This body joins a male 2-11.5 NPT pipe to a grooved hose adapter, 63.1 mm across, and carries water or diesel outdoors at up to 17 bar; 50,000 are needed a year. From the socket's mouth and axis, its standard bore is 63.7 mm, with a gasket groove 68.3 mm across and 7.1 mm wide that ends at a sealing shoulder 49.7 mm up, and two opposite levers, 11 mm wide, turn on pins of 6.43 × 30 mm (6.7 mm over an 8 mm knurl at the front end), 39.5 mm out and 23 mm up. Each lever reaches through the wall to the adapter, swings from 40 degrees below level to 5 degrees past upright, rests there 35 mm out and just under 80 mm up, is blocked by a 2 mm wire 48.7 mm out and 22 mm up, and loads its pin with 4.8 kN, outward and 35 degrees toward the mouth.

The body has to be pressure tight with walls from 4.65 mm at the socket to 15 mm at the shoulder. I choose aluminium A356, gravity die cast, as a pressure die would leave such walls porous.

The die opens toward the levers, so ears and slots have 1.5 degrees of draft and the windows' ends slope outward. Each slot is 12.5 mm wide at the pivot, which leaves two ears of 8.75 mm. The pin bears on them with 4800 / (2 × 8.75 × 6.4) = 43 MPa. The holes are 6.4 mm, tight on the pin.

Thinner lobes outside the ears carry a 2.5 mm hole for the wire. An 80 mm collar leaves 5.85 mm of wall around the gasket groove.

The pipe end is an octagon, 70 mm across flats, and its side flats stop the levers. Below the taper thread, a relief 4 mm wide lets the threading tool run out.

The part in build123d (millimetres):

```python
"""Body."""

from math import atan, cos, degrees, radians, sin, tan
from build123d import *

HEIGHT, FLATS = 80, 70
RIM_D, RIM_TOP, EDGE_BREAK = 81.5, 8, 0.5
WALL_D, WALL_FROM, WALL_TO = 73, 11, 38
COLLAR_D, COLLAR_FROM, COLLAR_TO, COLLAR_R = 80, 41.5, 55, 2.5
RIB_W, RIB_FLANK, RIB_ROOT_R = 6, 40, 3  # one rib at the front, and its twin at the back
SEAM_W, SEAM_H, SEAM_TO = 1.6, 0.35, 45.5  # the parting line down flat and rib; high on the collar it goes with the gate
DRAFT, ROOT_R = 1.5, 1.5  # the die opens toward the arms
BORE = 63.7  # socket for a 2 inch adapter to ASTM F1122 / A-A-59326
GROOVE_D, GROOVE_W, SEAT = 68.3, 7.1, 49.7  # gasket groove to ASTM F1122
PASSAGE, LEAD_IN = 50, 1
PITCH, TAPER, PITCH_D, THREAD_ANGLE, THREAD_MOUTH = 25.4 / 11.5, 1 / 16, 58.325, 60, 63
THREAD_H, ROOT_FLAT, THREAD_TURNS = 0.8 * PITCH, 0.1, 10
THREAD_D, THREAD_MINOR = PITCH_D + THREAD_H, PITCH_D - THREAD_H
THREAD_SINK = (THREAD_MOUTH - THREAD_MINOR) / (2 - TAPER)  # depth of the 45 degree chamfer
RELIEF_D, RELIEF_W, FLOOR = 59.5, 4, 55  # thread run-out, with a chamfer that trims the last turn
PIVOT_X, PIVOT_Z, PIVOT_HOLE, PIVOT_SINK = 39.5, 23, 6.4, 7.2
EARS_W, LOBES_W, SLOT_W = 30, 22, 12.5  # at the pivot; the slot is 1 wider than the arm at its narrowest
EAR_TOP = [(-4, 19), (3, 13.5), (6.7, 6)]
EAR_FOOT = [(6.7, -4.5), (3, -11), (-4.5, -17)]
LOBE = [(4, 9), (10.5, 7), (12.7, 4), (12.7, -3.7), (4, -9)]
CLIP_AT, CLIP_HOLE, CLIP_SINK = (9.2, -1), 2.5, 3.1  # the clip's straight leg lies here, behind the closed arm's heel
LOBE_FACE = LOBES_W / 2 - CLIP_AT[0] * tan(radians(DRAFT))
SILL, SILL_ANGLE, LINTEL, LINTEL_ANGLE, WINDOW_R = 7.5, 30, 42, 45, 2  # sloping ends of the cam window


def polar(length, angle):
    return Vector(length * cos(radians(angle)), length * sin(radians(angle)))


def drafted_plan(width, lean):
    """A strip along x, of that width at the pivot, that widens outward by the angle lean."""
    inner, outer = (width / 2 + d * tan(radians(lean)) for d in (-15, 15))
    return [(PIVOT_X - 15, -inner), (PIVOT_X + 15, -outer), (PIVOT_X + 15, outer), (PIVOT_X - 15, inner)]


def side_edges(part, beyond):
    """The outer edges of a part's front and back faces."""
    faces = part.faces().sort_by(Axis.Y)
    return [edge for face in (faces[0], faces[-1]) for edge in face.edges() if edge.center().X > beyond]


def make_ears():
    """One pair of ears with their lobes, before the slot parts them."""
    side = Plane((PIVOT_X, 0, PIVOT_Z), x_dir=(1, 0, 0), z_dir=(0, -1, 0))
    with BuildPart() as ears:
        with BuildSketch(side):
            with BuildLine():
                ThreePointArc(*EAR_TOP)
                Line(EAR_TOP[-1], EAR_FOOT[0])
                ThreePointArc(*EAR_FOOT)
                Polyline(EAR_FOOT[-1], (-10, EAR_FOOT[-1][1]), (-10, EAR_TOP[0][1]), EAR_TOP[0])
            make_face()
            fillet(vertices().group_by(Axis.X)[-1], 8)
        extrude(amount=EARS_W, both=True)
        with BuildSketch():
            Polygon(*drafted_plan(EARS_W, -DRAFT), align=None)
        extrude(amount=HEIGHT, mode=Mode.INTERSECT)
        fillet(side_edges(ears, PIVOT_X - 5), 0.8)
    with BuildPart() as lobes:
        with BuildSketch(side):
            Polygon(*LOBE[::-1], align=None)
            fillet(vertices().sort_by(Axis.X)[2:], 2.5)
        extrude(amount=LOBES_W, both=True)
        with BuildSketch():
            Polygon(*drafted_plan(LOBES_W, -DRAFT), align=None)
        extrude(amount=HEIGHT, mode=Mode.INTERSECT)
        fillet(side_edges(lobes, PIVOT_X + 5), 0.6)
    return ears.part + lobes.part


def make_window():
    """The slot between the ears, which runs on through the wall."""
    sill, lintel = Vector(RIM_D / 2, SILL), Vector(COLLAR_D / 2, LINTEL)
    with BuildPart() as window:
        with BuildSketch(Plane.XZ):
            Polygon(sill - polar(14, -SILL_ANGLE), sill + polar(16, -SILL_ANGLE),
                    lintel + polar(20, LINTEL_ANGLE), lintel - polar(16, LINTEL_ANGLE), align=None)
        extrude(amount=SLOT_W, both=True)
        with BuildSketch():
            Polygon(*drafted_plan(SLOT_W, DRAFT), align=None)
        extrude(amount=HEIGHT, mode=Mode.INTERSECT)
        fillet([edge for edge in window.edges() if abs((edge % 0).X) > 0.5], WINDOW_R)
    return window.part


def make_body_outside():
    """The body's cast skin, with nothing cored or machined."""
    rim, wall, collar, flat = RIM_D / 2, WALL_D / 2, COLLAR_D / 2, FLATS / 2
    with BuildPart() as nut:
        with BuildSketch(Plane.XY.offset(COLLAR_FROM)):
            corner = flat * tan(radians(22.5))
            eased = flat - corner * tan(radians(DRAFT / 2))  # front and back flat fall away from the parting
            with BuildLine():
                Polyline((flat, 0), (flat, corner), (corner, eased), (0, flat))
                mirror(about=Plane.YZ)
                mirror(about=Plane.XZ)
            make_face()
            fillet([v for v in vertices() if abs(v.X) > 1 and abs(v.Y) > 1], 1.5)
        extrude(amount=HEIGHT - COLLAR_FROM)
        with BuildSketch(Plane.XZ):
            edge = Vector(flat - 0.5, HEIGHT)
            Polygon((0, 0), (rim, 0), edge + polar(7, -30), edge, (0, HEIGHT), align=None)
        revolve(axis=Axis.Z, mode=Mode.INTERSECT)
    with BuildPart() as body:
        with BuildSketch(Plane.XZ):
            Polygon((0, 0), (rim, 0), (rim, RIM_TOP), (wall, WALL_FROM), (wall, WALL_TO), (collar, COLLAR_FROM),
                    (collar, COLLAR_TO), (flat - 2, COLLAR_TO + 1.5), (0, COLLAR_TO + 1.5), align=None)
            fillet([v for v in vertices() if v.Y == COLLAR_TO], COLLAR_R)
            fillet([v for v in vertices() if RIM_TOP <= v.Y <= COLLAR_FROM], ROOT_R)
        revolve(axis=Axis.Z)
        add(nut.part)
        fillet(body.edges(Select.NEW), ROOT_R)
        with PolarLocations(0, 2):
            add(make_ears())
        fillet(body.edges(Select.NEW), ROOT_R)
        with BuildSketch(Plane.XY.offset(RIM_TOP - 1)):  # ribs, front and back
            foot = Vector(RIB_W / 2, collar) + polar(7, RIB_FLANK - 90)
            Polygon((-foot.X, foot.Y), foot, (RIB_W / 2, collar), (-RIB_W / 2, collar), align=None)
            Circle(collar, mode=Mode.INTERSECT)
            fillet([v for v in vertices() if v.Y > collar - 1], ROOT_R)
            mirror(about=Plane.XZ)
            Circle(wall - 0.05)
            fillet([v for v in vertices() if RIB_W < abs(v.X) < foot.X], RIB_ROOT_R)
        extrude(amount=COLLAR_FROM + 2 - RIM_TOP)
        with PolarLocations(0, 2):
            add(make_window(), mode=Mode.SUBTRACT)
        for face, low, high in ((collar, RIM_TOP, SEAM_TO), (flat, COLLAR_TO, HEIGHT - 1)):
            with BuildSketch(Plane.XY.offset(low)):  # parting line
                Polygon((-SEAM_W, face - SEAM_H), (SEAM_W, face - SEAM_H), (0, face + SEAM_H), align=None)
                mirror(about=Plane.XZ)
            extrude(amount=high - low)
    return body.part


def on_taper(diameter, depth):
    """What a diameter of the thread has shrunk to, so far under the top face."""
    return diameter - depth * TAPER


def make_thread_turn(z):
    """One turn of the thread's groove, rising from that height."""
    root, deep = on_taper(THREAD_D, HEIGHT - z) / 2, THREAD_H + 0.03
    tip, wide = ROOT_FLAT / 2, ROOT_FLAT / 2 + deep * tan(radians(THREAD_ANGLE / 2))
    with BuildPart() as turn:
        with BuildLine():
            Helix(PITCH, PITCH, root, (0, 0, z), cone_angle=degrees(atan(TAPER / 2)))
        with BuildSketch(Plane.XZ):
            Polygon((root, z - tip), (root, z + tip), (root - deep, z + wide), (root - deep, z - wide), align=None)
        sweep(is_frenet=True)
    return turn.part


bore, mouth, run_out = BORE / 2, THREAD_MOUTH / 2, FLOOR + RELIEF_W
trim = (RELIEF_D - on_taper(THREAD_MINOR, HEIGHT - run_out)) / (2 + TAPER)
with BuildPart() as body:
    add(make_body_outside())
    with BuildSketch(Plane.XZ):
        Polygon((0, 0), (bore + LEAD_IN, 0), (bore, LEAD_IN), (bore, SEAT - GROOVE_W),
                (GROOVE_D / 2, SEAT - GROOVE_W), (GROOVE_D / 2, SEAT), (PASSAGE / 2, SEAT),
                (PASSAGE / 2, FLOOR), (RELIEF_D / 2, FLOOR), (RELIEF_D / 2, run_out),
                (RELIEF_D / 2 - trim, run_out + trim), (mouth - THREAD_SINK, HEIGHT - THREAD_SINK),
                (mouth, HEIGHT), (0, HEIGHT), align=None)
    revolve(axis=Axis.Z, mode=Mode.SUBTRACT)
    chamfer(body.faces().sort_by(Axis.Z)[0].outer_wire().edges(), EDGE_BREAK)
    with Locations(Plane.XZ.offset(EARS_W / 2)):
        with Locations((-PIVOT_X, PIVOT_Z), (PIVOT_X, PIVOT_Z)):
            CounterSinkHole(PIVOT_HOLE / 2, PIVOT_SINK / 2, EARS_W + 2, 90)
    with Locations(Plane.XZ.offset(LOBE_FACE)):
        with Locations([(side * (PIVOT_X + CLIP_AT[0]), PIVOT_Z + CLIP_AT[1]) for side in (-1, 1)]):
            CounterSinkHole(CLIP_HOLE / 2, CLIP_SINK / 2, LOBES_W, 90)
    for turn in range(THREAD_TURNS):
        add(make_thread_turn(FLOOR + RELIEF_W / 2 + turn * PITCH), mode=Mode.SUBTRACT)

result = body.part
```
